Landing gear for a 122 g toy drone, one piece a side. Datum: a point on the shell's underside, 33.2 mm from the drone's centre line; x outward, y forward.

- The floor is 44.5 mm below the datum.
- Sockets at y = +33.2 (3.7 mm) and y = −33.2 (2.9 mm), 4.5 mm deep.
- Screw pilots at y = ±29.3, for 1.4 x 6 mm screws from below.
- From each socket a flat pad, 1.6 mm wide, runs 7 mm outward.
- The left and right runners should stand at least 75 mm apart.
- Landing at 1 m/s, at worst on one leg: about 24 N if it stops within 5 mm.
- Grass and hard floors; 200,000 a year.

One rod of 3.4 mm makes both legs and the runner, with 9 mm bends that slide over grass. It splays 10.8 mm outward, so the two runners stand 88 mm apart.

A landing tries to fold the legs outward at the top. Each leg therefore has a fin, 1.6 mm thick, that reaches 7 mm out along the shell's pad and runs down most of the leg. The shell then takes much of the moment, and peg and screw the rest.

The pegs are 3.6 and 2.8 mm, so the piece fits one way only. A 2 mm foot beside each takes the screw.

PP bends where a brittle plastic would break. I expect a leg to yield at about 23 N, so the worst landing is marginal and needs a test. The mould parts through the middle of the rod, and one slide forms both screw holes.

The model, in CadQuery:

```python
"""Skid. The right one, about the middle between its two pegs."""

import math
import cadquery as cq

SEAM = 59  # height of the seam over the floor
CLEAR = 1.6
RIB_U = 47
SKID_U, SKID_FACE, SKID_PEG_L, SKID_COLLAR = RIB_U, -14.5, 4, 5.1
SKID_PEGS = {1: 3.6, -1: 2.8}  # the two differ, so that a skid goes on one way only
SKID_HALF, SKID_NECK = SKID_U / math.sqrt(2), 2  # half the distance between the pegs, and the collar's height
SKID_SCREW_Y = SKID_HALF - 3.9
SKID_D, SKID_X, SKID_Y, SKID_BEND = 3.4, 44, 44, 9
FIN_REACH, FIN_T, FIN_RUN, FIN_DRAFT = 7, 1.6, 0.8, 1.5  # a fin braces each leg against the shell, and runs out down this share of it

SKID_DROP = SEAM + SKID_FACE - SKID_D / 2


def fin_section(root, reach):
    """A level cut through a leg's fin, from the leg's axis outward."""
    tip = FIN_T / 2 - reach * math.tan(math.radians(FIN_DRAFT))
    corners = ((0, -FIN_T / 2), (reach, -tip), (reach, tip), (0, FIN_T / 2))
    return cq.Wire.makePolygon([root + cq.Vector(x, y, 0) for x, y in corners], close=True)


hip = cq.Vector(0, SKID_HALF, -SKID_NECK / 2)
heel = cq.Vector(SKID_X - SKID_HALF, SKID_Y, -SKID_DROP)
flip = lambda point: cq.Vector(point.x, -point.y, point.z)

path = cq.Wire.makePolygon([hip, heel, flip(heel), flip(hip)]).fillet(SKID_BEND)
skid = cq.Workplane(cq.Plane(origin=hip, normal=heel - hip)).circle(SKID_D / 2).sweep(path)

collars = (
    cq.Workplane("XY")
    .rarray(1, SKID_HALF + SKID_SCREW_Y, 1, 2)
    .slot2D(SKID_HALF - SKID_SCREW_Y + SKID_COLLAR, SKID_COLLAR, 90)
    .rarray(1, 2 * SKID_SCREW_Y, 1, 2)
    .circle(CLEAR / 2)
    .extrude(-SKID_NECK)
)
skid = skid.union(collars)

fin = cq.Workplane(
    obj=cq.Solid.makeLoft(
        [
            fin_section(cq.Vector(0, SKID_HALF, 0), FIN_REACH),
            fin_section(hip + (heel - hip) * FIN_RUN, SKID_D / 3),
        ]
    )
)
skid = skid.union(fin).union(fin.mirror("XZ"))

for side, d in SKID_PEGS.items():
    peg = (
        cq.Workplane("XY", origin=(0, side * SKID_HALF, 0))
        .circle(d / 2)
        .extrude(SKID_PEG_L)
        .faces(">Z")
        .chamfer(0.4)
    )
    skid = skid.union(peg)

result = skid
```
